- Side wall of a guard that keeps hands and grit away from a gear pair on a machine's outer wall.
- Large gear: 335 mm over its teeth. Pinion: 105 mm over its teeth. Centres 210 mm apart.
- Bolt heads on the shafts reach 103.5 mm from the wall.
- A flat sheet closes the outer end and is welded on.
- Tapped lugs on the wall, inside the guard, can be placed to suit. They take M6 screws.
- The guard must come off for service without disturbing the gears.
- It carries no load beyond knocks. Welding shop, spatter.
- 80 a year.

A gear and a much smaller pinion suggest a pear shape: two arcs joined by straight tangents. It needs less sheet and less room than a round drum over both. I cut a strip about 1.34 m long from 3 mm S235 by laser, roll it round, and weld it shut on one straight side, where the ends meet flat.

The inner radii are 182 and 95 mm. They leave 14.5 mm round the large gear and 42.5 round the pinion, ample for a rolled shape that is never exact.

The band is 110 mm deep, so a sheet on its end clears the bolt heads by 6.5 mm. Four 6.6 mm holes lie in the straight sides, 16 mm from the wall. There the screws meet flat sheet, and the guard lifts straight off once they are out.

The part in CadQuery (millimetres):

```python
"""Guard band."""

import math
import cadquery as cq

SIDES = (1, -1)  # the pear's +y and -y sides; also the two ways along a side from its middle
CLEAR = {4: 4.5, 5: 5.5, 6: 6.6, 8: 9, 10: 11, 12: 13.5, 14: 15.5, 16: 17.5}  # ISO 273 medium


def polar(radius, angle, centre=(0, 0)):
    return centre[0] + radius * math.cos(math.radians(angle)), centre[1] + radius * math.sin(math.radians(angle))


SMALL_M, GEAR_Z, PINION_Z = 5, 65, 19  # the same pair runs under each guard
STAGE = SMALL_M * (GEAR_Z + PINION_Z) / 2
GUARD_R, GUARD_SMALL_R, GUARD_T, GUARD_W = 185, 98, 3, 110  # the end bolts clear the face by 6.5
GUARD_SLOPE = math.degrees(math.asin((GUARD_R - GUARD_SMALL_R) / STAGE))
GUARD_STRAIGHT = STAGE * math.cos(math.radians(GUARD_SLOPE))
LUG_HOLE_H = 16
LUG_SPREAD = 60


def guard_outline(inset):
    """The pear that goes round a gear at the origin and its pinion on +x."""
    big, small = GUARD_R - inset, GUARD_SMALL_R - inset
    a, d = (polar(big, s * (90 - GUARD_SLOPE)) for s in SIDES)
    b, c = (polar(small, s * (90 - GUARD_SLOPE), (STAGE, 0)) for s in SIDES)
    return (
        cq.Workplane("XY")
        .moveTo(*a)
        .threePointArc((-big, 0), d)
        .lineTo(*c)
        .threePointArc((STAGE + small, 0), b)
        .close()
    )


def guard_side(side, along, height=LUG_HOLE_H):
    """A place on one straight side of the guard, measured from the middle of that side; z points outward."""
    normal, run = side * (90 - GUARD_SLOPE), -side * GUARD_SLOPE
    origin = (*polar(GUARD_STRAIGHT / 2 + along, run, polar(GUARD_R, normal)), height)
    return cq.Plane(origin=origin, xDir=(0, 0, 1), normal=(*polar(1, normal), 0))


GUARD_SCREWS = [guard_side(s, a * LUG_SPREAD) for s in SIDES for a in SIDES]
SEAM_GAP = 0.4

band = guard_outline(0).extrude(GUARD_W).cut(guard_outline(GUARD_T).extrude(GUARD_W))
for screw in GUARD_SCREWS:
    band = band.cut(cq.Workplane(screw).circle(CLEAR[6] / 2).extrude(-2 * GUARD_T))
band = band.cut(cq.Workplane(guard_side(-1, 0, GUARD_W / 2)).box(GUARD_W, SEAM_GAP, 4 * GUARD_T))  # welded seam

result = band
```
